A gantry's carriage drives itself along a toothed rack. The rack lies on 4 mm of cast resin over this piece, which is fixed to the top of a tubular beam that cannot be machined.

Across the beam, from the rack's pitch line: screw holes are 16 mm behind it, the resin reaches from 6 to 33.5 mm behind it, and the pinion's teeth reach 3 mm past it and must touch nothing.

Along the beam, from the piece's left end: the rack ends at 2329 mm, and nine screws follow at 254.5 mm pitch from 166 mm. They are M8 x 35, with heads 20 mm above the rack's underside.

The tooth force is 2 kN in normal running and 6 kN at peak. 40 a year.

I need a straight base with thread for M8 under a narrow rack. A bright flat bar of S235, 30 x 16 mm and sawn to 2329 mm, covers the rack's length on this part of the beam.

Across, the bar starts 6 mm behind the pitch line. The pinion's tips come to 3 mm, so 3 mm stay free. It ends at 36 mm, just past the resin. That puts the screw line 10 mm from the bar's front edge rather than in its middle.

Each screw has 35 - 20 - 4 = 11 mm left for thread, and 16 mm of bar takes that without reaching the tube. At peak, 6 kN spreads over the resin and several screws.

The nine holes are drilled and tapped from the rack once the bar is welded on, because weld shrinkage would shift holes made before. The top is left bare for the resin.

The model, in CadQuery:

```python
"""Right rack strip. z runs along the beam from the bar's left end, y up from its mid-height, x across from its middle, away from the pinion; the pitch line is at x = -21."""

from math import pi
import cadquery as cq

MODULE, WIDTH, RACK_TEETH, RACK_HOLES, RACK_COUNT = 3, 29, 216, 8, 5
CAP = 6
POST_X = (-6025, -2750, 2835, 6935)
BEAM_ENDS, SPLICE_GAP = (-6215, 7165), 2
BEAM_SPANS = [(BEAM_ENDS[0], POST_X[1] - SPLICE_GAP / 2), (POST_X[1] + SPLICE_GAP / 2, POST_X[2] - SPLICE_GAP / 2), (POST_X[2] + SPLICE_GAP / 2, BEAM_ENDS[1])]
RACK_STRIP = (30, 16)
MAST_X = 125
TRAVEL_DRIVE_AT = (60, 1000)
TRAVEL_RACK_START = MAST_X + TRAVEL_DRIVE_AT[0] - 551 * pi * MODULE

rack_length = RACK_TEETH * pi * MODULE

RACK_STARTS = [TRAVEL_RACK_START + k * rack_length for k in range(RACK_COUNT + 1)]
RACK_STRIP_Y = 2 * MODULE + RACK_STRIP[0] / 2  # from the pitch line; the strip stays 3 clear of the pinion's tips


def strip_span(k, starts):
    """The part of a rail or rack that lies on beam length k."""
    return max(BEAM_SPANS[k][0] + CAP, round(starts[0])), min(BEAM_SPANS[k][1] - CAP, round(starts[-1]))


k = 2
section = RACK_STRIP
starts = RACK_STARTS
# Measured from the rack's start and from its pitch line.
holes = [((i + 0.5) * rack_length / RACK_HOLES, WIDTH - MODULE - 10) for i in range(RACK_HOLES)]
thread = 8
middle = RACK_STRIP_Y

x0, x1 = strip_span(k, starts)
points = [(y - middle, s + x - x0) for s in starts[:-1] for x, y in holes if x0 < s + x < x1]

result = (
    cq.Workplane("XY")
    .rect(*section)
    .extrude(x1 - x0)
    .copyWorkplane(cq.Workplane("XZ", origin=(0, -section[1] / 2, 0)))
    .pushPoints(points)
    .hole(thread, section[1])
)
```
